This part carries a sealed ball bearing insert on a conveyor's side plate; 100,000 are needed a year. Measured from the plate, the insert's steel outer ring is a 52 mm sphere, 17 mm wide, centred at 16 mm. It must swivel 3 degrees every way at 5 to 15 N m, be held in both directions along the shaft, and come out toward the plate by hand once the shaft is gone. A pin head, 2.8 mm wide and 1 mm high, stands on the sphere 9.5 degrees from its equator toward the plate, and needs a stop each way round. Two M14 bolts, 99 mm apart, hold the part. Grease comes from an M6 x 1 nipple and must reach a hole in the ring, 20.7 mm from the plate, wherever that hole points. Loads are 7.85 kN radial and 1.5 kN thrust, at up to 100 °C. The room is 145 x 75 x 40 mm.

The seat must stay snug on a steel ring at 100 °C, so the material is grey cast iron, which expands almost as steel does. It is sand cast with 2 degrees of draft outside. Face, seat and grease groove are then turned in one chucking.

The seat is 0.005 mm tight on the sphere and opens to 49.6 mm on both sides, which traps the ring. Two slots in the plate side, about 26 mm wide and 16.5 mm deep, let the insert in edge first before it is swung upright. They are cast, and the sides of one also stop the pin.

A groove 2.5 mm wide runs all round the seat at 20.7 mm, so the ring's hole always meets it. The nipple's port sits in a rib at 45 degrees, clear of the bolts, and only the drill's point breaks into the groove.

The bolt ears are 13 mm thick and joined by a 30 mm band. The webs beside it are 8.5 mm, to save iron.

CAD program (CadQuery, mm):

```python
"""Housing."""

import cadquery as cq
from math import asin, cos, radians, sin, tan

BOLT_PITCH, BOLT_HOLE, BOLT_CHAMFER = 99, 16, 0.5  # UCFL 205 flange, for M14 bolts
FLANGE_R, EAR_R, EAR_T = 34, 15.5, 13
FLANK = asin((FLANGE_R - EAR_R) / (BOLT_PITCH / 2))
WEB_T, BAND_W = 8.5, 30  # a raised band runs from ear to ear
BOSS_R, HOUSING_H = 33, 27
DRAFT, ROOT_R, EDGE_R = 2, 2, 1.5
SLOPE = tan(radians(DRAFT))
EDGE_BREAK = 0.3  # on the cut edges that a hand meets
RECESS_R, RECESS_WALL, RECESS_DEPTH = 28.3, 6.5, 8.5  # its floor slopes down to the seat
SLOT_W, SLOT_R = 26.6, 28.1  # loading slots
ROW_Z = 16  # mounting face to ball row
SLOT_DEPTH, SLOT_ROOT, SLOT_DRAFT = ROW_Z + 0.5, 1, 1  # the slots end at the seat's equator
SPHERE_D, SEAT_GRIP = 52, 0.005  # ISO 3228 seat, 52 J7; graded inserts are matched to it to swivel at 5 to 15 N m
SEAT_R = (SPHERE_D - SEAT_GRIP) / 2
MOUTH_D = 49.6  # the seat's opening on both sides
GREASE_Z, GROOVE_W, GROOVE_D = 4.7, 2.5, 53.5  # grease groove, from the ball row
PORT_ANGLE, PORT_D, PORT_PITCH = -135, 6, 1  # M6 x 1 for a DIN 71412 nipple
PORT_Z, PORT_TAP, PORT_DRILL = ROW_Z + GREASE_Z, 5.6, 7.2  # only the drill's point opens into the groove
PAD_R, PAD_W, PAD_H = 34.5, 12, 26.8  # a rib on the boss carries the port


def corner(r, z):
    """The corner of a sketch that lies nearest to (r, z)."""
    return cq.selectors.NearestToPointSelector((r, z, 0))


def drilled(d, depth):
    """The tapped port with its tapping drill of diameter d, and the drill's point."""
    mouth = PAD_R + PORT_D / 2  # clear of the rib's drafted face
    return (
        cq.Workplane("XZ", origin=(0, 0, PORT_Z))
        .polyline([
            (mouth, 0),
            (mouth, PORT_D / 2),
            (PAD_R - PORT_TAP, PORT_D / 2),
            (PAD_R - PORT_TAP, d / 2),
            (PAD_R - depth, d / 2),
            (PAD_R - depth - 0.3 * d, 0),
        ])
        .close()
        .revolve(360, (0, 0, 0), (1, 0, 0))
        .rotate((0, 0, 0), (0, 0, 1), PORT_ANGLE)
    )


def housing_body():
    """The flange, band, boss and the nipple's rib as cast."""
    pad = (
        cq.Workplane(origin=(PAD_R + PORT_Z * SLOPE - PAD_W / 2, 0, 0))
        .placeSketch(cq.Sketch().rect(PAD_W, PAD_W).vertices().fillet(PAD_W / 4))
        .extrude(PAD_H, taper=DRAFT)
        .faces(">Z").edges().fillet(ROOT_R)
        .rotate((0, 0, 0), (0, 0, 1), PORT_ANGLE)
    )

    crown_x, crown_y = FLANGE_R * sin(FLANK), FLANGE_R * cos(FLANK)
    ear_x, ear_y = BOLT_PITCH / 2 + EAR_R * sin(FLANK), EAR_R * cos(FLANK)
    ear_end = BOLT_PITCH / 2 + EAR_R
    body = (
        cq.Workplane()
        .moveTo(crown_x, -crown_y)
        .lineTo(ear_x, -ear_y)
        .threePointArc((ear_end, 0), (ear_x, ear_y))
        .lineTo(crown_x, crown_y)
        .threePointArc((0, FLANGE_R), (-crown_x, crown_y))
        .lineTo(-ear_x, ear_y)
        .threePointArc((-ear_end, 0), (-ear_x, -ear_y))
        .lineTo(-crown_x, -crown_y)
        .threePointArc((0, -FLANGE_R), (crown_x, -crown_y))
        .close()
        .extrude(EAR_T, taper=DRAFT)
    )

    # the web on each side of the band
    steps = (
        cq.Sketch()
        .polygon([
            (BAND_W / 2, WEB_T),
            (2 * FLANGE_R, WEB_T),
            (BAND_W / 2 - ROOT_R, HOUSING_H),
            (BAND_W / 2, WEB_T),
        ])
        .vertices(corner(BAND_W / 2, WEB_T))
        .fillet(ROOT_R)
    )
    step = cq.Workplane("YZ", origin=(-BOLT_PITCH, 0, 0)).placeSketch(steps).extrude(2 * BOLT_PITCH)
    body = body.cut(step).cut(step.mirror("XZ"))
    body = body.edges("|X and >Z").fillet(EDGE_R)
    body = body.edges("not |X").filter(lambda e: e.BoundingBox().zmin > WEB_T / 2).fillet(EDGE_R)

    boss = cq.Workplane().circle(BOSS_R).extrude(HOUSING_H, taper=DRAFT)
    body = body.union(boss)
    body = body.faces("%CONE").faces(">Z").edges("not %LINE").fillet(ROOT_R)

    def between(edge):
        """Whether an edge lies where the rib meets the rest of the body."""
        middle = cq.Vertex.makeVertex(*edge.positionAt(0.5).toTuple())
        return all(middle.distance(part.val()) < 1e-3 for part in (body, pad))

    return body.union(pad).edges().filter(between).fillet(ROOT_R)


def housing_recess():
    """The room that is cast into the mounting face, with the two loading slots."""
    slots = (
        cq.Sketch()
        .circle(SLOT_R)
        .rect(BOLT_PITCH, SLOT_W, mode="i")
        .clean()
        .vertices(">Y or <Y")
        .fillet(ROOT_R)
    )
    room = (
        cq.Workplane()
        .placeSketch(slots)
        .extrude(SLOT_DEPTH, taper=SLOT_DRAFT)
        .faces(">Z").edges().fillet(SLOT_ROOT)
    )
    recess = (
        cq.Sketch()
        .polygon([
            (0, 0),
            (RECESS_R, 0),
            (RECESS_R - RECESS_WALL * SLOPE, RECESS_WALL),
            (MOUTH_D / 2 - 1, RECESS_DEPTH),
            (0, RECESS_DEPTH),
            (0, 0),
        ])
        .vertices(corner(RECESS_R, RECESS_WALL))
        .fillet(EDGE_R)
    )
    return room.union(cq.Workplane("XZ").placeSketch(recess).revolve(360, (0, 0, 0), (0, 1, 0)))


seat = (
    cq.Workplane(origin=(0, 0, ROW_Z))
    .sphere(SEAT_R)
    .union(cq.Workplane(origin=(0, 0, ROW_Z)).cylinder(2 * HOUSING_H, MOUTH_D / 2))
    .union(cq.Workplane(origin=(0, 0, ROW_Z + GREASE_Z)).cylinder(GROOVE_W, GROOVE_D / 2))
)
housing = housing_body().cut(housing_recess()).cut(seat)

housing = housing.newObject([
    *housing.faces("<Z").edges().vals(),
    *housing.faces(">Z").val().innerWires()[0].Edges(),
]).chamfer(EDGE_BREAK)

housing = (
    housing.faces("<Z").workplane(origin=(0, 0, 0))
    .rarray(BOLT_PITCH, 1, 2, 1)
    .cskHole(BOLT_HOLE, BOLT_HOLE + 2 * BOLT_CHAMFER, 90)
)
housing = (
    housing.copyWorkplane(cq.Workplane(origin=(0, 0, EAR_T)))
    .rarray(BOLT_PITCH, 1, 2, 1)
    .cskHole(BOLT_HOLE, BOLT_HOLE + 2 * EDGE_BREAK, 90)
)

result = housing.cut(drilled(PORT_D - PORT_PITCH, PORT_DRILL))
```
